Salt bridges in our hopper, and three blades on a slow shaft have to break it up. Design the blade. It goes on the end of a radial arm that is 6 thick along the shaft and ends 80 from the shaft's axis. The arms are 66 apart along the shaft and 120° apart round it. The nearest hopper wall is 95 from the axis. The shaft turns at up to 47 rpm; in a stall the drive can put 90 N m on one blade alone. It touches food and is washed daily. Quantity: 75 a year.

The blades should leave no rings of standing salt between them. With arms 66 apart, I draw the outer edge 72 wide; rounding its sharp corners leaves 68, so neighbours overlap by 2. The edge runs at radius 88, which leaves 7 to the wall.

Toward the shaft the blade narrows to 24 over a height of 32, because salt near the shaft moves anyway and less area means less drag. A slot 6.4 wide and 24 deep slips over the arm. Its closed end meets the arm's tip at radius 80, so the slot itself sets the sweep radius for welding.

In a stall the load at mid-height is 90 / 0.072 = 1,250 N, half on each wing. About 12 mm out from the arm it bends a section 32 × 3: 625 × 12 / 48 = 156 MPa, below the yield of 304 stainless. So 3 mm sheet is enough, laser-cut and left flat, with all outer corners rounded by 2.

CAD program (FreeCAD, mm):

```python
"""Paddle. Its outer edge lies on y = 0 and the shaft's axis at y = -88; x runs along the shaft."""

import FreeCAD as App
import Part
from FreeCAD import Vector

THICK = 3
ARM_T = 6
ARM_R = 80
PADDLE, SWEEP_R = (72, 24, 32), 88  # edge, root, height

edge, root, height = PADDLE
outline = Part.makePolygon([
    Vector(-root / 2, -height, 0),
    Vector(root / 2, -height, 0),
    Vector(edge / 2, 0, 0),
    Vector(-edge / 2, 0, 0),
    Vector(-root / 2, -height, 0),
])
paddle = Part.Face(outline).extrude(Vector(0, 0, THICK))
corners = [e for e in paddle.Edges if e.BoundBox.ZLength > THICK / 2]
paddle = paddle.makeFillet(2, corners)

half_slot = ARM_T / 2 + 0.2
slot = Part.makeBox(2 * half_slot, ARM_R - SWEEP_R + height, THICK, Vector(-half_slot, -height, 0))
paddle = paddle.cut(slot)

result = paddle
Part.show(result)
```
